A cross beam on a robot car has to stand above the deck frame with 6.2 mm between their faces, and pupils must be able to fit and remove it without tools. Two of these connectors hold each beam, each in facing 4.9 mm holes, on one axis, through blocks 7.8 mm thick with counterbores of 6.2 x 0.8 mm at both ends. Each must hold 5 N of pull and let go at about 20 N; gate stubs up to 0.5 mm high aren't trimmed, and the yearly need is 20,000.

The connector is a pin at each end and a spacer between. Two collars, 5.9 mm across and 1.6 mm long, stand 6 mm apart between centres. Each sinks up to half its length into a counterbore, so the collars set the height and no loose sleeve is needed. Pressed home, they are 7.6 mm over both and leave 7.6 - 1.6 = 6.0 mm between the faces; the lips let the beam rise by about 0.3 mm, so the 6.2 mm lies within this play.

Each end is a slit tube of 4.8 mm with lips of 5.3 mm that spring open in the far counterbore. The lips lead in at 31 degrees and let go at 40. I estimate 20 N to pull one out, four times the load; that is to be tested. Four narrow ribs on each end, 4.99 mm across, take up the play and give with the legs.

Acetal suits legs that flex at every rebuild. The mould parts along the axis, with the slits in line with the pull, and slides core the 2.9 mm bore. Flats on the collars, 5.0 mm apart, keep the gate stub inside the counterbore.

The part in build123d (millimetres):

```python
"""Post pin."""

import math
from functools import cache
from build123d import *

DRAFT = 0.6  # degrees, on the bore's wall
LEAN = math.tan(math.radians(DRAFT))
GATE_ROOM = 0.6  # kept free over a gate, whose vestige stands up to 0.5 proud
PITCH = 8
SINK_D = 6.2
PIN_D, PIN_BORE, PIN_END = 4.8, 2.9, 0.1
RIB_D, RIB_L, RIB_R, RIBS = 4.99, 4, 0.6, 4  # over a pin's friction ribs, which are 0.09 tight in the hole's waist
COLLAR_D, COLLAR_L = 5.9, 1.6
COLLAR_FLATS = SINK_D - 2 * GATE_ROOM  # a pin's gate lies on one of them, clear of the counterbore
LIP_D, LIP_L, LIP_W, LIP_RAMP, LIP_LAND, TIP_D = 5.3, 0.85, 2.6, 0.3, 0.05, 4.7
SLIT_W = 1.4
SLIT_L = 6.2
AXLE_Z = 40
TOP_Z = AXLE_Z + 2 * PITCH
PERCH_Z = 70
LOW = (Align.CENTER, Align.CENTER, Align.MIN)


def turned(*outline):
    """A solid of revolution about z from (radius, z) corners; a third number rounds that corner."""
    with BuildPart() as part:
        with BuildSketch(Plane.XZ) as profile:
            Polygon(*[corner[:2] for corner in outline], align=None)
            for r, z, radius in (corner for corner in outline if len(corner) > 2):
                fillet(profile.vertices().sort_by_distance((r, z, 0))[0], radius)
        revolve(axis=Axis.Z)
    return part.part


def pin_bore(layers):
    tip = layers * PITCH - PIN_END
    return turned((0, 0), (PIN_BORE / 2, 0), (PIN_BORE / 2 + tip * LEAN, tip), (0, tip))


def pin_collar():
    with BuildSketch() as sketch:
        Circle(COLLAR_D / 2)
        Rectangle(2 * COLLAR_D, COLLAR_FLATS, mode=Mode.INTERSECT)
    return sketch.sketch


@cache
def prong(layers, lips=1):
    """One end of a pin, along +z from the collar's middle: a tube, slit past its lips, with two friction ribs on each leg for each layer.
    The tube has 0.1 of play and the ribs give with the legs, so a row of pins goes in though the holes of two beams stray from their pitch.
    A lip leads in at 31 degrees and lets go at 40, so that a hand pushes it in and pulls it out with about 20 N, four times the load that it must hold."""
    tip = layers * PITCH - PIN_END
    lip = tip - LIP_L
    rib = turned((0, -RIB_L / 2 - 0.6), (RIB_R - 0.2, -RIB_L / 2 - 0.6), (RIB_R, -RIB_L / 2), (RIB_R, RIB_L / 2), (RIB_R - 0.2, RIB_L / 2 + 0.6), (0, RIB_L / 2 + 0.6))
    with BuildPart() as part:
        with Locations(*[(0, 0, -k * PITCH) for k in range(lips)]):
            add(turned((0, lip), (PIN_D / 2, lip), (LIP_D / 2, lip + LIP_RAMP), (LIP_D / 2, lip + LIP_RAMP + LIP_LAND), (TIP_D / 2, tip), (0, tip)))
        Box(LIP_D + 1, LIP_W, 2 * tip + 1, mode=Mode.INTERSECT)
        add(turned((0, 0), (PIN_D / 2, 0), (PIN_D / 2, lip), (TIP_D / 2 - 0.1, tip), (0, tip)))
        extrude(pin_collar(), amount=COLLAR_L / 2)
        with Locations(*[(0, 0, (k + 0.5) * PITCH - 0.5) for k in range(layers)]):
            with PolarLocations(RIB_D / 2 - RIB_R, RIBS, 45):
                add(rib, rotation=(0, 0, 180))
        add(pin_bore(layers), mode=Mode.SUBTRACT)
        with BuildSketch(Plane.XZ):
            with Locations((0, tip)):
                SlotOverall(2 * (SLIT_L + (lips - 1) * PITCH), SLIT_W, rotation=90)
        extrude(amount=PIN_D, both=True, mode=Mode.SUBTRACT)
    return part.part


POST_RISE = PERCH_Z - TOP_Z - PITCH


@cache
def make_post_pin():
    """Holds a raised beam at its height: its second collar sits in the frame's counterbore.
    z = 0 is the middle of the beam's collar, and +z points down to the frame."""
    with BuildPart() as part:
        Cylinder(PIN_D / 2, POST_RISE, align=LOW)
        with BuildSketch(Plane.XY, Plane.XY.offset(POST_RISE)):
            add(pin_collar())
        extrude(amount=COLLAR_L / 2, both=True)
        with Locations((0, 0, POST_RISE)):
            add(prong(1))
        add(prong(1), rotation=(180, 0, 0))
        add(pin_bore(1 + POST_RISE / PITCH), mode=Mode.SUBTRACT)
        add(pin_bore(1), rotation=(180, 0, 0), mode=Mode.SUBTRACT)
        with BuildSketch(Plane.XZ):
            with Locations((0, POST_RISE / 2)):
                SlotOverall(POST_RISE - COLLAR_L - 0.4, SLIT_W, rotation=90)
        extrude(amount=PIN_D, both=True, mode=Mode.SUBTRACT)
    return part.part


result = make_post_pin()
```
